A robot's hip turns about an upright axis between the arms of a fork. A servo drives it from below; this piece gives the hip its upper pivot. Datum: a point on that axis, x away from the torso, z up, mm.

- The fork's upper arm has a 10.3 mm hole on the axis, from z = 16.5 to 20.
- Below lies another servo: flat side at z = 12, tail face at x = -8.5, and a 2 mm chamfer at 45° between them. Its two rails stand 22 apart and reach up to z = 16.
- M2 screws come through both rails at (x, z) = (-10.5, 8) and (19, 13.5). Their tips stop 6.5 from the middle plane.
- The piece is put into the fork first; the servo then slides in from outside.
- The leg presses the servo toward the torso with up to 20 N.

The main force pushes the servo's tail toward the torso, so the piece meets it with a solid hook instead of with screws. The hook is 5.4 mm thick, reaches 8 mm down behind the tail and has 0.1 mm of play.

From it a 4 mm plate, 21.7 mm wide, lies between the rails and ends level with them. The 10 mm pin rises from the plate to z = 20.6, right through the fork's arm. With 20 N acting about 2 mm up, its bending is below 1 MPa.

The rear screw tips enter a 2.1 mm cross hole and hold the hook down. The front pair stand in open notches, 5 mm deep, and keep the saddle from sliding back.

It is printed solid in PLA with the pin upright, which keeps the pin round.

The part in build123d (millimetres):

```python
"""Pivot saddle. Lies between the lift servo's rails and carries the upper yaw pin. Its hook takes the leg's push, which comes through the servo's tail."""

from build123d import *

LIFT_OUT = 25.5
CASE_TAIL = 34
CASE_W = 24
CASE_FACE = 16
RAIL_T = 5
SIDE_HOLES, SIDE_ROW = (6.5, 14.5, 22.5, 30.5), 13.5
TAIL_HOLE, TAIL_ROW = 36, 8
PLAY, EDGE = 0.3, 0.5
FORK_TOP = 20
PIVOT_D = 10
SADDLE_FROM, SADDLE_TO, SADDLE_HOLE, SADDLE_NOTCH = -14, 22.5, 2.1, 5
HOOK_FOOT, HOOK_PLAY = 4, 0.1
SADDLE_PINS = [(SIDE_HOLES[0], -SIDE_ROW), (TAIL_HOLE, -TAIL_ROW)]
SADDLE_SCREW, HOOK_SCREW = (LIFT_OUT - x for x, _ in SADDLE_PINS)


def outline(points):
    """A polygon, anticlockwise whichever way its corners are listed."""
    area = sum(a[0] * b[1] - a[1] * b[0] for a, b in zip(points, points[1:] + points[:1]))
    return Face(Wire.make_polygon([Vector(*p) for p in (points if area > 0 else points[::-1])]))


def level(z):
    return Plane.XY.offset(z)


half, tail, seat = CASE_FACE - RAIL_T - PLAY / 2, LIFT_OUT - CASE_TAIL - HOOK_PLAY, CASE_W / 2
with BuildPart() as saddle:
    with BuildSketch(Plane.XZ):
        add(outline([(SADDLE_FROM, HOOK_FOOT), (tail, HOOK_FOOT), (tail, seat - 2), (tail + 2, seat), (SADDLE_TO, seat), (SADDLE_TO, CASE_FACE), (SADDLE_FROM + 3, CASE_FACE), (SADDLE_FROM, CASE_FACE - 3)]))
    extrude(amount=half, both=True)
    chamfer(saddle.edges().filter_by(Axis.Z).group_by(Axis.X)[-1], 1.2)
    with BuildSketch(level(CASE_FACE)):
        Circle(PIVOT_D / 2)
    extrude(amount=FORK_TOP + 0.6 - CASE_FACE)
    chamfer(saddle.edges().group_by(Axis.Z)[-1], EDGE)
    with BuildSketch(Plane.XZ):  # the tips of two tail screws hold the hook down
        with Locations((HOOK_SCREW, TAIL_ROW)):
            Circle(SADDLE_HOLE / 2)
    extrude(amount=half, both=True, mode=Mode.SUBTRACT)
    for s in (1, -1):  # those of two rail screws stand in open notches, and keep it from sliding back
        with BuildSketch(Plane.XZ.offset(s * half)):
            SlotCenterPoint((SADDLE_SCREW, seat), (SADDLE_SCREW, SIDE_ROW), SADDLE_HOLE)
        extrude(amount=-s * SADDLE_NOTCH, mode=Mode.SUBTRACT)

result = saddle.part
```
